This is one half of the barrel round a bench robot's shoulder; it holds the shoulder's drive and the root of the upper arm. The datum is the shoulder axis, y along it from the parting plane with the other half, z up the arm. The drive, 102 mm across, reaches from its flange at y = -28 to y = -82, and its 56.4 mm square motor runs back past the parting plane. Four 4 mm dowels on a 94 mm circle stand 8 mm out of the flange and bring 42.7 N m at stall; four M3 screws share their circle. The arm's tenon fills x -42 to 16, y to -30 and z 63 to 104. A fixed cheek stands at y = -83 and a floor 64.8 mm below the axis. At rest, on half its current, the motor stands about 20 K above a 30 °C room; on the move it makes four times that heat. Twenty a year.

Twenty a year pay for no mould, so the shell is printed in PETG, which stands the 50 °C of the motor at rest. Moving without a pause, the motor would climb toward 30 + 4 × 20 = 110 °C, and PETG softens near 80 °C. The arm may therefore move for no more than a quarter of any ten minutes, which keeps the motor at about 30 + (0.25 × 4 + 0.75) × 20 = 65 °C. The shell prints on its parting face: the drive's bore is then upright and comes out round, and the drive's torque acts within the layers.

The bore is 102.4 mm, a loose fit, because the dowels do the locating. They enter reamed holes 8.5 mm deep in a 10 mm wall behind the flange. At stall each carries 42.7 / (4 × 0.047) = 227 N, about 8 MPa on the plastic. The wall has a 57.6 mm square opening for the motor, and behind it an 88 mm bore leaves air round the case.

The barrel is 112 mm across, and 111 mm at its top, which leaves at least 4.3 mm round the drive and clears the floor. It ends 1 mm short of the cheek. Two dowels and two long M4 screws join the halves; two 6 mm dowels and four M4 screws hold the tenon.

The part in CadQuery (millimetres):

```python
"""Drive shell."""

import math
import cadquery as cq

FIT = 0.2  # on the radius, where one print is pushed into another
SNUG = 0.02
LEAD = 0.5  # lead-in chamfer of seats and spigots
CLEARANCE = 4.5  # M4, ISO 273, medium
COUNTERBORE = 8

MOTOR_SIDE = 56.4
PLUG, SOCKET = 15.8, 7  # width, depth in the socket
RADIUS, SCREW_CIRCLE = 51, 47  # of the reducer
MOUNTING, DOWELS = (32, 148, 212, 328), (6, 174, 186, 354)
INSERT_HOLE = 4
KEY_DOWEL = (4, 16)
LINK_DOWEL = (4, 16)
HUB_DOWEL = (6, 20)
FACE = 55
CHEEK_IN = 83
BARREL, BARREL_HALF = 112, 82
ARM_ROWS = [  # z, rear, front, half width, corner along x, corner along y
    (12, -54.7, 54.7, BARREL_HALF, 1, 1), (30, -53, 50.5, 81, 8, 10), (45, -53, 46, 77, 20, 17), (58, -54, 42.5, 68, 24, 15),
    (72, -56, 38.5, 60, 17, 13), (90, -59, 33.5, 56, 14, 12), (110, -62, 28.5, 55, 13, 11), (135, -66, 25, 58, 10, 9),
    (160, -68, 24, 62, 5, 5), (200, -70, 22, 62, 4, 4), (256, -64, 28, 62, 4, 4)]
WAIST_SPLIT, TENON_X, TENON_HALF, TENON_FOOT = 104, (-42, 16), 30, 63
SHELL_ROOM = 88
SHELL_ROOM_AT = (3, 5)
J2_DRIVE = FACE - CHEEK_IN


def polar(radius, angle):
    return radius * math.cos(math.radians(angle)), radius * math.sin(math.radians(angle))


SHELL_DOWELS = [polar(52, -50), polar(52, -130)]
WAIST_DOWELS = [(-36, 81), (10, 83.5)]
SHELL_SCREWS = [(31, 56), (-46, 50)]
WAIST_SCREWS = [(-32, 90), (7, 93), (-30, 71), (10, 74)]
BULKHEAD = 10


def block(x, y, z):
    """A box between two values on each axis."""
    centre = tuple(sum(span) / 2 for span in (x, y, z))
    return cq.Workplane("XY", origin=centre).box(*(abs(b - a) for a, b in (x, y, z)))


def bore(points, d, y0, y1):
    """Cylinders from y0 to y1 at the given (x, z)."""
    return cq.Workplane("XZ", origin=(0, y0, 0)).pushPoints(points).circle(d / 2).extrude(y0 - y1)


def pocket(points, d, mouth, floor):
    """Round pockets along y with a lead-in at their mouth."""
    lead = math.copysign(LEAD, floor - mouth)
    tool = (
        cq.Workplane("XY")
        .polyline([(0, mouth), (d / 2 + LEAD, mouth), (d / 2, mouth + lead), (d / 2, floor), (0, floor)])
        .close()
        .revolve(360, (0, 0, 0), (0, 1, 0))
        .val()
    )
    return cq.Workplane("XY").newObject([tool.moved(cq.Location((x, 0, z))) for x, z in points])


def dowel_holes(points, dowel, seat, way):
    """The next piece is pushed onto the half of each dowel that stands out."""
    d, length = dowel
    return pocket(points, d + SNUG, seat, seat + way * (length / 2 + LEAD))


def even(rows, count):
    """Rows at even steps, on curves that pass through the given ones and never overshoot them."""
    steps = [b[0] - a[0] for a, b in zip(rows, rows[1:])]
    rates = [[(v - u) / h for u, v in zip(a, b)] for a, b, h in zip(rows, rows[1:], steps)]
    slopes = [rates[0], *([2 * p * q / (p + q) if p * q > 0 else 0 for p, q in zip(a, b)] for a, b in zip(rates, rates[1:])), rates[-1]]
    out = []
    for i in range(count):
        s, k = i * sum(steps) / (count - 1), 0
        while k < len(steps) - 1 and s > steps[k]:
            s, k = s - steps[k], k + 1
        t, h = s / steps[k], steps[k]
        out.append([(1 + 2 * t) * (1 - t) ** 2 * a + t * (1 - t) ** 2 * h * p + t * t * (3 - 2 * t) * b + t * t * (t - 1) * h * q
                    for a, b, p, q in zip(rows[k], rows[k + 1], slopes[k], slopes[k + 1])])
    return out


def quarter_ellipse(start, corner, end, level):
    """A quarter of a unit circle, stretched into the corner."""
    return cq.Edge.makeCircle(1, angle1=0, angle2=90).transformGeometry(cq.Matrix([
        [corner[0] - end[0], corner[0] - start[0], 0, start[0] + end[0] - corner[0]],
        [corner[1] - end[1], corner[1] - start[1], 0, start[1] + end[1] - corner[1]],
        [0, 0, 1, level],
    ]))


def cross_section(level, low, high, half, corner_x, corner_y):
    """A rectangle with elliptical corners."""
    corners = [((high, half - corner_y), (high, half), (high - corner_x, half)),
               ((low + corner_x, half), (low, half), (low, half - corner_y)),
               ((low, corner_y - half), (low, -half), (low + corner_x, -half)),
               ((high - corner_x, -half), (high, -half), (high, corner_y - half))]
    edges = []
    for corner, following in zip(corners, corners[1:] + corners[:1]):
        edges.append(quarter_ellipse(*corner, level))
        edges.append(cq.Edge.makeLine(cq.Vector(*corner[2], level), cq.Vector(*following[0], level)))
    return cq.Wire.assembleEdges(edges)


def sculpted(rows, count):
    """A smooth solid lofted through the rows."""
    return cq.Workplane(obj=cq.Solid.makeLoft([cross_section(*row) for row in even(rows, count)]))


arm_skin = (
    bore([(0, 0)], BARREL, BARREL_HALF, -BARREL_HALF)
    .cut(block((-BARREL, BARREL), (-BARREL, BARREL), (ARM_ROWS[0][0], BARREL)))
    .union(sculpted(ARM_ROWS, 28))
    .union(bore([(0, 0)], BARREL - 1, BARREL_HALF, -BARREL_HALF))
)

# One half of the barrel and the arm's root, with the socket for the waist's tenon
waist_heads = -TENON_HALF - 23
shell = (
    arm_skin
    .intersect(block((-BARREL, BARREL), (-BARREL, 0), (-BARREL, WAIST_SPLIT)))
    .cut(block((TENON_X[0] - FIT, TENON_X[1] + FIT), (-TENON_HALF, 0), (TENON_FOOT - LEAD, WAIST_SPLIT)))
    .cut(bore(WAIST_SCREWS, CLEARANCE, waist_heads + 23.3, waist_heads))
    .cut(bore(WAIST_SCREWS, COUNTERBORE, waist_heads, waist_heads - 15))
    .cut(dowel_holes(WAIST_DOWELS, HUB_DOWEL, -TENON_HALF, -1))
    .cut(dowel_holes(SHELL_DOWELS, LINK_DOWEL, 0, -1))
)

# The bore for a reducer, the opening for its motor in the wall behind, and the inserts and dowels that hold it
drive = cq.Workplane("XZ", origin=(0, J2_DRIVE, 0))
motor_opening = drive.rect(MOTOR_SIDE + 1.2, MOTOR_SIDE + 1.2).extrude(-BULKHEAD).edges("|Y").fillet(3)
plug_opening = (
    cq.Workplane("XZ", origin=(0, J2_DRIVE, MOTOR_SIDE / 2))
    .rect(PLUG + 2.6, 2 * SOCKET + 2)
    .extrude(-BULKHEAD)
    .edges("|Y")
    .fillet(1)
)
shell = (
    shell
    .cut(pocket([(0, 0)], 2 * (RADIUS + FIT), -BARREL_HALF, J2_DRIVE))
    .cut(motor_opening)
    .cut(plug_opening)
    .cut(bore([polar(SCREW_CIRCLE, angle) for angle in MOUNTING], INSERT_HOLE, J2_DRIVE + 6, J2_DRIVE - 0.3))
    .cut(dowel_holes([polar(SCREW_CIRCLE, angle) for angle in DOWELS], KEY_DOWEL, J2_DRIVE, 1))
    .cut(bore([SHELL_ROOM_AT], SHELL_ROOM, 0, J2_DRIVE + BULKHEAD))  # air round the motor
    .cut(bore(SHELL_SCREWS, CLEARANCE, 0.3, -44))
    .cut(bore(SHELL_SCREWS, COUNTERBORE, -44, -84))
)

result = shell
```
